Please design the plate that ties the front of the bike's welded steel frame together.

Datum: the axis of the 50 mm main tube, at its square-cut front end, where the plate butts on. Two 25 mm leg tubes run upward past the plate, their axes 60 mm left and right. A 25 mm cross tube, which carries the swinging handlebars, has its axis 39.3 mm up and 8.5 mm forward. The plate must join all of them.

The front face also anchors a 20 mm brake strap, pulling down with up to 95 N. A 44 x 14 mm clamp bar holds it with two M4 screws, 30 mm apart, 33 mm below the datum. A sensor lead leaves the main tube 10 mm above the datum through a grommet for a 6 mm hole.

The handlebars twist the cross tube about the upright axis with about 95 N m, reversing at every crank turn. 30,000 a year, indoors.

Everything here meets in one plane, so a flat stamping will do, drawn here in 8 mm S355 and powder coated with the frame. The reversing twist bends the plate between the main tube and the legs. The stronger grade guards it against yielding, but a weld tires as soon in S355 as in mild steel.

That twist sets the thickness. 95 N m across the plate's 95 mm is 1,000 N at each side edge, 22.5 mm out from the main tube. In a 4 mm plate that puts 22.5 N m on a section of 67.6 x 4² / 6 = 180 mm³, or ±125 MPa at the weld. Such a weld bears a range of about 80 MPa for two million cycles; at 250 MPa it lasts some 65,000 crank turns, about 18 hours at 60 a minute. At 8 mm the section is 66.8 x 8² / 6 = 713 mm³, which cuts the range to 63 MPa and gives over four million turns, some 1,100 hours. The holes are narrower than the plate is thick, so they are drilled, not punched.

The plate is 95 mm wide, so each side edge just touches a leg at 47.5 mm. The top edge stands 26.8 mm above the datum. There its front corner touches the cross tube, and the gap opens to 3.4 mm at the rear face, a natural groove for a weld along the tube. The twist then has a direct path into the plate as well as through the legs.

The lower edge is at −40 mm, flush with the clamp bar. The two strap holes are tapped M4, and 8 mm of plate leaves ample room for a full diameter of thread, so no nuts are needed. The lead's 6 mm hole opens inside the main tube. It is sunk from the front, 12 mm wide and 4 mm deep, which leaves a 4 mm wall for a stock grommet. The weld on the main tube is the place to watch in an endurance test.

The model, in CadQuery:

```python
"""Head plate, drawn lying flat: the origin is the datum, Y is up and Z forward. The spine is the main tube."""

from math import cos, radians, sin

import cadquery as cq

SIDES = (-1, 1)


def step(point, heading, length):
    return point[0] + length * cos(radians(heading)), point[1] + length * sin(radians(heading))


LEG_TUBE = (25, 1.5)
PIVOT_TUBE = (25, 4)
LEG_R = LEG_TUBE[0] / 2
PLATE = 8  # the handlebars' twist soon tires the main tube's weld on 4 mm
CROWN = (0, 55)
PIVOT = (873, 661)
SLOPE, REAR_LEG, SPINE_R = 37.5, 222, 1000
SPINE_MOVES = [398, (-18, SPINE_R), 118]

# The spine runs straight, bends down and runs straight again to the head, in (x, z) on the middle plane
HEAD_SLOPE = SLOPE + SPINE_MOVES[1][0]
bend_start = step(CROWN, SLOPE, REAR_LEG + SPINE_MOVES[0])
bend_centre = step(bend_start, SLOPE - 90, SPINE_R)
bend_end = step(bend_centre, HEAD_SLOPE + 90, SPINE_R)
HEAD = step(bend_end, HEAD_SLOPE, SPINE_MOVES[2])

LEG_Y = 60
M4 = 4
HEAD_HALF = LEG_Y - LEG_R
STRAP_SCREW = -33
LEAD_HOLE = 10
LEAD_SINK = (12, 4)  # width and depth, from the front; it leaves the grommet a 4 mm wall
dx, dz = PIVOT[0] - HEAD[0], PIVOT[1] - HEAD[1]
c, s = cos(radians(HEAD_SLOPE)), sin(radians(HEAD_SLOPE))
PIVOT_ON_HEAD = (dx * c + dz * s, dz * c - dx * s)  # along the spine's end, and square to it
HEAD_TOP = PIVOT_ON_HEAD[1] - ((PIVOT_TUBE[0] / 2) ** 2 - (PIVOT_ON_HEAD[0] - PLATE) ** 2) ** 0.5  # this edge is welded along the pivot tube
HEAD_BOTTOM = -40
CLAMP_PITCH = 30

result = (
    cq.Workplane("XY", origin=(0, HEAD_BOTTOM, 0))
    .box(2 * HEAD_HALF, HEAD_TOP - HEAD_BOTTOM, PLATE, centered=(True, False, False))
    .edges("|Z")
    .fillet(2)
    .faces(">Z")
    .workplane(origin=(0, 0, PLATE))
    .pushPoints([(side * CLAMP_PITCH / 2, STRAP_SCREW) for side in SIDES])
    .hole(M4)
    .faces(">Z")
    .workplane(origin=(0, 0, PLATE))
    .pushPoints([(0, LEAD_HOLE)])
    .cboreHole(6, *LEAD_SINK)
)
```
